This part joins a toe strut to a heel lever and carries both on an ankle pivot. From the pivot's axis (x to the rear, z up, y outward from the part's middle), an 8 mm axle clamps it between a bearing's inner ring at y = 3.5, 11.5 mm across, and a 10.4 mm spacer at y = -3.5; it may not touch the rest of the bearing. A fork with a round foot of 13 mm radius turns about it; the fork's gap runs from y -10.3 to 3.7 and closes 23 mm above the axis. The strut lies on the face y = 2, on two 7 mm sleeves at x -31.5, z 0.5 and -19, each loaded with 2.4 kN per step and 3.6 kN at peak. The lever, 16 mm wide, lies under z = -32.5, held by an M4 screw at x -3 and an M5 at x 16 that sees 4.8 kN at peak. It works indoors, near sweat; 80 a year.

The strut wants a thin upright plate and the lever a wide flat one, so the section is an inverted T: a 4 mm web on a flange 16 mm wide and 8.5 mm thick. The flange's top is at z = -24, clear of the fork's foot at -13.

It is milled from 7075-T6. At the sleeves 3.4 mm of the web bears, between the holes' 0.3 mm chamfers; the pressure is 2,400 / (7 × 3.4) = 101 MPa per step and 151 at peak, which a 4 mm web takes.

The web's lower edge is pulled at every step, so the flange runs into it with a 5 mm radius along the top and round the front, instead of ending in a notch. A boss 10.4 mm across and 7 mm long reaches from ring to spacer, and touches nothing of the bearing but its inner ring.

The M5 thread is 8.7 mm deep, and its hole runs on up between the fillets. Two pockets 7 mm deep in the underside take out weight on either side of that screw, where the lever covers them.

The part in build123d (millimetres):

```python
"""Hub, drawn in side view from the pivot's axis: x to the rear, y up (the brief's z), z across (the brief's y). The leaf is the heel lever."""

from build123d import *

web_t = 4
lead_in = 0.3
thread_run = 1.5  # a blind hole goes this far past its thread
hub_bolts = [(-31.5, 0.5), (-31.5, -19)]
sleeve_d = 7
leaf_w, leaf_top, leaf_x = 16, -32.5, (-9, 156)
leaf_screw_x, anchor_x = -3, 16
hub_tail, hub_tail_r, hub_flange_top, hub_fillet = 46.5, 1.5, -24, 5
hub_runout_x = leaf_x[0] - hub_fillet  # the flange's front blends into the web, whose lower edge is pulled at each step
hub_boss_d, hub_w = 10.4, 7  # bears on the bearing's inner ring and on the spacer only
hub_threads = [(4, leaf_screw_x, 7.5), (5, anchor_x, 8.7)]  # size, place, depth
hub_pockets, hub_pocket_w, hub_pocket_depth, hub_pocket_r = [(1.5, 10), (22, 41)], 12, 7, 3.2  # in the face that the leaf covers
axle_d = 8


def outline(corners, plane=Plane.XY):
    """A polygon; a third number rounds its corner."""
    with BuildSketch(plane) as sketch:
        Polygon(*[c[:2] for c in corners], align=None)
        for x, y, radius in (c for c in corners if len(c) == 3):
            fillet(sketch.vertices().sort_by_distance((x, y, 0))[0], radius)
    return sketch.sketch


def rims(piece, d):
    """The round edges of a diameter, in their order along z."""
    return list(piece.edges().filter_by(GeomType.CIRCLE).filter_by(lambda edge: abs(edge.radius - d / 2) < 0.001).sort_by(Axis.Z))


def mouths(piece, d):
    """The first and the last edge of a bore along z."""
    return [rims(piece, d)[k] for k in (0, -1)]


def hub_outline():
    (bx, upper), (_, lower) = hub_bolts
    return outline([(bx - 7, upper + 6.5, 6), (bx - 11, lower - 8.5, 9), (leaf_x[0] - 4, leaf_top, 10), (hub_tail, leaf_top, hub_tail_r), (hub_tail, hub_flange_top + 2, 6), (10, 14.5, 10)])


def hub_pocket_outline(front, rear):
    with BuildSketch(Plane.XZ.offset(-leaf_top)) as sketch:
        with Locations(((front + rear) / 2, 0)):
            RectangleRounded(rear - front, hub_pocket_w, hub_pocket_r)
    return sketch.sketch


with BuildPart() as hub:
    with BuildSketch(Plane.YZ.offset(hub_runout_x)):
        with BuildLine():
            foot, toe = hub_flange_top + hub_fillet, web_t / 2 + hub_fillet
            Polyline((leaf_top, 0), (leaf_top, leaf_w / 2), (hub_flange_top, leaf_w / 2), (hub_flange_top, toe))
            RadiusArc((hub_flange_top, toe), (foot, web_t / 2), -hub_fillet)
            Polyline((foot, web_t / 2), (foot, 0), (leaf_top, 0))
        make_face()
        mirror(about=Plane.XZ)
    extrude(amount=hub_tail - hub_runout_x)
    with BuildSketch(Plane.XZ):
        with Locations(*[(hub_runout_x, side * (web_t + leaf_w) / 2) for side in (1, -1)]):
            SlotOverall(leaf_w, 2 * hub_fillet, rotation=90)
    extrude(amount=-leaf_top, mode=Mode.SUBTRACT)
    extrude(hub_outline(), amount=leaf_w, both=True, mode=Mode.INTERSECT)
    extrude(hub_outline(), amount=web_t / 2, both=True)
    Cylinder(hub_boss_d / 2, hub_w)
    Hole(axle_d / 2)
    with Locations(*hub_bolts):
        Hole(sleeve_d / 2)  # H7
    for span in hub_pockets:
        extrude(hub_pocket_outline(*span), amount=hub_pocket_depth, both=True, mode=Mode.SUBTRACT)
    for d, x, depth in hub_threads:
        with Locations(Location((x, leaf_top, 0), (90, 0, 0))):
            Hole(d / 2, depth + thread_run)
    chamfer(mouths(hub, axle_d) + rims(hub, sleeve_d), lead_in)

result = hub.part
```
